A mower's outer shell floats on its chassis so that it can feel a bump, and two of these supports carry its front; that makes 30,000 a year. Each is fixed to the shell and slides on a chassis shelf 3.5 mm thick, whose top is the datum, by ±6 mm lengthwise and ±4.7 mm sideways. The shelf has an opening 23.1 mm long and 20.5 mm wide round the post's axis. The shell's seat lies 34.4 mm up, with a key 2.1 mm wide and 2.5 mm deep, 5.5 to 9 mm behind the axis. An 8 mm shoulder screw, 40 mm long under its head, comes from below with a 25 × 1.5 mm washer. Centred 38 mm ahead, a spring 8 mm thick and 26 mm long lies half sunk in the shelf; it must be compressed lengthwise but left alone sideways, where the shell moves ±5.2 mm. Lifting the mower by its shell can hang 60 N on one post.

Sliding without grease in dust and rain calls for acetal, and the shape suits a simple injection mould.

The column stands on a flat foot. An 11 mm spigot goes through the shelf's opening, and its contact with the edges ends the travel: (23.1 − 11) / 2 = 6 mm lengthwise and 4.7 mm sideways. In a blow on the nose, the shell's frame meets the chassis at the same 6 mm. The spigot reaches 4.1 mm down, so the washer clears the 3.5 mm shelf by 0.6 mm and the post slides freely. Post and washer together are 40 mm, the length of the screw's shoulder, so tightening does not crush the plastic. In a lift the washer catches the shelf.

The foot extends forward as a shoe over the spring. Its pocket is 26.1 mm long, which traps the spring's ends, but 19 mm wide, which leaves 5.5 mm on each side for the swing. A tapered slot in the top takes the shell's key and keeps the shoe in line.

CAD program (CadQuery, mm):

```python
"""Front post."""

import math
import cadquery as cq

DRAFT = 1  # on bosses, ribs and hidden walls
CORE_DRAFT = 0.6  # in bores
SWING = 0.8
POSTS, POST_H, SPIGOT = [(126, -62), (162, 275)], 34.4, 11
POST_SCREW, POST_WASHERS = (8, 40, 11), [(16, 1.6), (25, 1.5)]  # ISO 7379: shoulder, its length, thread's length; rear and front washers
POST_KEY = (2.4, 2.5)
SPRING_OFFSET = 38
FLOAT_SPRING = dict(wire=0.9, outer=8, active_coils=9, free_length=32, fitted_length=26)


def slope(degrees):
    return math.tan(math.radians(degrees))


def oblong(width, length, radius=0, corners=None, least=0.4):
    """A rectangle with its selected corners rounded. A rounded corner keeps the least radius."""
    sketch = cq.Sketch().rect(width, length)
    return sketch.vertices(corners).fillet(max(radius, least)) if radius else sketch


def drafted(width, length, radius, y, z0, z1, draft=DRAFT, corners=None):
    """An oblong about (0, y) that has its size at z0 and tapers toward z1."""
    inset = abs(z1 - z0) * slope(draft)
    start = oblong(width, length, radius, corners)
    end = oblong(width - 2 * inset, length - 2 * inset, max(radius - inset, 0.4) if radius else 0, corners)
    return (
        cq.Workplane("XY")
        .placeSketch(start.moved(cq.Location((0, y, z0))), end.moved(cq.Location((0, y, z1))))
        .loft(ruled=True)
    )


def side_float():
    """How far the shell's swing about its left rear post takes the front posts to each side."""
    return (POSTS[1][1] - POSTS[0][1]) * slope(SWING)


def spring_seat(grow=0, play=0):
    """Width, length and corner radius."""
    return FLOAT_SPRING["outer"] + 0.4 + 2 * (grow + play), FLOAT_SPRING["fitted_length"] + 0.1 + 2 * grow, 0.4 + grow


spigot, play = POST_H + POST_WASHERS[1][1] - POST_SCREW[1], side_float() + 0.6

post = (
    cq.Workplane("XZ")
    .polyline([
        (0, spigot), (SPIGOT / 2 - 0.4, spigot), (SPIGOT / 2 - 0.03, spigot + 0.5), (SPIGOT / 2, 0),
        (9.5, 0), (9.47, 3), (7.2, 3), (6.8, POST_H), (0, POST_H),
    ])
    .close()
    .revolve(360, (0, 0, 0), (0, 1, 0))
)

# shoe, with the spring's housing and a rib between it and the post
post = (
    post
    .union(drafted(23, SPRING_OFFSET + 15, 8, (SPRING_OFFSET - 15) / 2, 0, 2.8, corners="<Y"))
    .union(drafted(*spring_seat(2.6, play), SPRING_OFFSET, 0, 6.8))
    .union(drafted(2.2, SPRING_OFFSET - 20, 0, (SPRING_OFFSET - 8) / 2, 2.5, 6.5))
)

# spring's pocket, and the key's slot in the top
post = (
    post
    .cut(drafted(*spring_seat(0, play), SPRING_OFFSET, 0, 4.2, CORE_DRAFT))
    .cut(drafted(POST_KEY[0] + 1.6, 6, 0, -6, POST_H, POST_H - POST_KEY[1] - 0.5, 15))
)

# screw's bore, wider toward the top
bore, depth = (POST_SCREW[0] + 0.2) / 2, POST_H - spigot
post = post.cut(
    cq.Workplane(obj=cq.Solid.makeCone(bore, bore + depth * slope(0.5), depth, cq.Vector(0, 0, spigot)))
)

result = post
```
